Design the sheet for a servo motor's stator: a stack 90 mm high, 30,000 stacks a year. All sizes are from the motor axis.

The rotor is 53.6 mm across, has eight poles and sends 1.03 mWb a pole into the stack, at up to 267 Hz. There are twelve coils, one to a tooth, the first tooth at 0°. Each has 42 turns of wire 0.63 mm over its enamel, laid by a needle 2 mm wide that enters from the bore. Insulation takes 0.3 mm of each slot wall.

The stack goes into a heated aluminium housing with an 82 mm seat and must grip it when cold. Round the seat's middle, a recess 82.2 mm across and 30 mm long takes epoxy, which holds the stack when heat eases the grip. At 30° the housing has a groove 4.6 wide, reaching 41.7 from the axis, to set the angle. End insulators locate by 1.5 mm pegs, 37.8 out: at 90, 210 and 330° on one end, and 60° further round on the other. Peak torque is 7.2 N·m.

Flux alternates at up to 267 Hz, so the stack needs thin, insulated sheet. M400-50A, 0.5 mm thick, is stamped in a progressive die, 176 sheets to a stack, and bonded by its own varnish.

A tooth carries about 0.87 of a pole's flux. At 6.6 mm wide over 88 mm of steel that is 0.89 mWb / 581 mm² = 1.5 T. The ring behind the slots is 4.0 mm deep at its thinnest, by the slots' corners, and carries half a pole's flux there at about 1.4 T. Both stay short of hard saturation and leave the rest to copper.

The 55 mm bore gives 0.7 mm of air. Slot openings of 2.6 mm let the 2 mm needle through. The outside is 82.09 mm, for 0.09 mm of grip in the seat. Aluminium outgrows steel by about as much over 100 K, so a hot stack relies on the epoxy; 7.2 N·m shears that by only 0.02 MPa. A 4 mm tab at 30° stands about 0.35 mm proud and enters the housing's groove.

Six 1.7 mm peg holes, every 60°, serve both ends with one sheet.

The part in build123d (millimetres):

```python
"""Stator lamination."""

import math
from build123d import *

STATOR_SEAT_D = 82
SLOTS = 12
LAMINATION_T = 0.5
STATOR_D, STATOR_BORE = STATOR_SEAT_D + 0.09, 55  # shrink fit
TAB_ANGLE = 30
TAB_W = 4
TAB_R = 41.4
TOOTH_W, SLOT_FRONT, SLOT_BACK, SLOT_OPENING, SLOT_R = 6.6, 28.7, 36.6, 2.6, 0.8
PEG_R = 37.8
PEG_HOLE_D = 1.7
PEG_COUNT = 3
STACK_NOTCH_D = 2


def tan(degrees):
    return math.tan(math.radians(degrees))


def polar(radius, degrees):
    return radius * math.cos(math.radians(degrees)), radius * math.sin(math.radians(degrees))


def turn(point, degrees):
    c, s = polar(1, degrees)
    return point[0] * c - point[1] * s, point[0] * s + point[1] * c


def pattern(point, count=4):
    return [turn(point, k * 360 / count) for k in range(count)]


PEG_HOLES = pattern((0, PEG_R), 2 * PEG_COUNT)
STACK_NOTCHES = pattern((STATOR_D / 2, 0), 2 * PEG_COUNT)
HALF_SLOT = 180 / SLOTS


def slot_flank(x):
    """Half the slot's width at x from the axis."""
    return x * tan(HALF_SLOT) - TOOTH_W / 2 / math.cos(math.radians(HALF_SLOT))


def slot_outline(inset=0.0):
    front, back, shift = SLOT_FRONT + inset, SLOT_BACK - inset, inset / math.cos(math.radians(HALF_SLOT))
    with BuildSketch() as slot:
        Polygon((front, shift - slot_flank(front)), (back, shift - slot_flank(back)), (back, slot_flank(back) - shift), (front, slot_flank(front) - shift), align=None)
        fillet(slot.vertices(), SLOT_R - inset)
    return slot.sketch


with BuildPart() as lamination:
    with BuildSketch():
        Circle(STATOR_D / 2)
        with PolarLocations(TAB_R, 1, TAB_ANGLE):
            Rectangle(TAB_W, TAB_W, align=(Align.MAX, Align.CENTER))
        Circle(STATOR_BORE / 2, mode=Mode.SUBTRACT)
        with PolarLocations(0, SLOTS, HALF_SLOT):
            add(slot_outline(), mode=Mode.SUBTRACT)
        with PolarLocations(STATOR_BORE / 2 + 1, SLOTS, HALF_SLOT):
            Rectangle(4, SLOT_OPENING, mode=Mode.SUBTRACT)
        with Locations(*PEG_HOLES):
            Circle(PEG_HOLE_D / 2, mode=Mode.SUBTRACT)
        with Locations(*STACK_NOTCHES):
            Circle(STACK_NOTCH_D / 2, mode=Mode.SUBTRACT)
    extrude(amount=LAMINATION_T)

result = lamination.part
```
